Fitters reach four M12 cable terminals at 500 V through windows in an insulating deck, and this cover keeps fingers out of those windows when the door is open, since the cables may be fed back. Seen from the front and measured from the lowest window's lower left corner, the windows are 48.5 mm wide, 34 mm high and 50 mm apart upwards; screw pilots for 4.2 mm screws lie at x 39.5, z 42 and 142. Thin sensor leads come out at x 5 in the middle of each window's height, a 4 mm rib with 1 mm root fillets stands on the deck at z 92 and reaches x 13.5, and the left wall's root fillet ends at x -1. On the right the deck ends at x 50.5: the housing's side is open there for the cables, from 74 mm in front of the deck backwards, and the switchboard's cable shroud goes over it. The yearly need is 3,000.

All four windows lie in one plane, so one flat sheet can shut them. It is cut from 2 mm clear PC V0 on a steel-rule die: there is nothing to form, so no mould is needed, and the terminals can be looked at without taking the cover off.

The sheet measures 51 × 191.5 mm. It laps the windows by 5 mm at the bottom, 2.5 mm at the top and 2 mm on the right. On the left it laps them by only 0.5 mm, because the wall's root fillet begins 0.5 mm further out. On the right it ends flush with the deck. The cover does not stop a finger that goes round this edge through the housing's open side, so the switchboard's cable shroud must close the 74 mm of opening in front of the deck before the terminals are live.

Four notches in the left edge, 10 mm deep and 8 mm high, let the sensor leads out and are too small for a 12 mm test finger. A fifth, 16 × 7 mm, clears the rib and its fillets by 0.5 mm on each side. The two 4.5 mm screw holes fall on the solid deck between windows.

CAD program (build123d, mm):

```python
"""Terminal cover. The lowest window's lower left corner, the brief's datum, lies at x 502.5, z 53;
the front looks to -y, and the cover lies on the deck's front face at y 130."""

from contextlib import contextmanager
from build123d import *

RIB = 4
ROOT = 1
SMALL_CLEAR = 4.5
DECK = (130, 133)  # the wall between fuses and switch
LOOM_RISE = (508, 145)
TERMINALS_Z = (70, 120, 170, 220)
COVER, COVER_T, COVER_SCREWS = (502, 553, 48, 239.5), 2, [(542, 95), (542, 195)]
PLANES = {"X": Plane.YZ, "Y": Plane.XZ, "Z": Plane.XY}
OUT = Mode.SUBTRACT


@contextmanager
def pad(axis, start, end, lean=0, mode=Mode.ADD, within=None, root=0, nose=0):
    """Extrudes the sketch of its block along an axis; with lean (draft) it narrows from start to end.
    root is the radius in which it meets the piece, nose the radius round its end."""
    way = getattr(Axis, axis).direction
    with BuildSketch(Plane(way * start, PLANES[axis].x_dir, PLANES[axis].z_dir), mode=Mode.PRIVATE) as drawn:
        yield
    bodies = [Solid.extrude(face, way * (end - start)) for face in drawn.sketch.faces()]
    if lean:
        neutral = Plane(way * start, z_dir=way * (end - start))
        bodies = [b.draft([f for f in b.faces() if abs(f.normal_at().dot(way)) < 0.5], neutral, lean) for b in bodies]
    if nose:
        bodies = [b.fillet(nose, b.faces().sort_by(Axis((0, 0, 0), way * (end - start)))[-1].edges()) for b in bodies]
    add([b & within for b in bodies] if within else bodies, mode=mode)
    if root:
        round_root(root)


def round_root(radius):
    """Fillets the inside corners that the last feature made."""
    new, normals = set(edges(Select.LAST)), {}
    for face in faces():
        for edge in (e for e in face.edges() if e in new):
            normals.setdefault(edge, []).append(face.normal_at(edge @ 0.5))
    fillet([edge for edge, sides in normals.items() if sides[0].cross(sides[-1]).dot(edge % 0.5) < -0.5], radius)


def rect(u0, u1, v0, v1, r=0, grow=0, mode=Mode.ADD):
    size = abs(u1 - u0) + 2 * grow, abs(v1 - v0) + 2 * grow
    with Locations(((u0 + u1) / 2, (v0 + v1) / 2)):
        RectangleRounded(*size, r, mode=mode) if r else Rectangle(*size, mode=mode)


def rects(places, width, height, mode=Mode.ADD):
    with Locations(*places):
        Rectangle(width, height, mode=mode)


def discs(places, diameter, mode=Mode.ADD):
    with Locations(*places):
        Circle(diameter / 2, mode=mode)


with BuildPart() as cover:
    with pad("Y", DECK[0] - COVER_T, DECK[0]):
        rect(*COVER, r=4)
        discs(COVER_SCREWS, SMALL_CLEAR, OUT)
        rects([(COVER[0], z) for z in TERMINALS_Z], 20, 8, OUT)  # for the sensors' leads
        rects([(COVER[0], LOOM_RISE[1])], 32, RIB + 2 * ROOT + 1, OUT)

result = cover.part
```
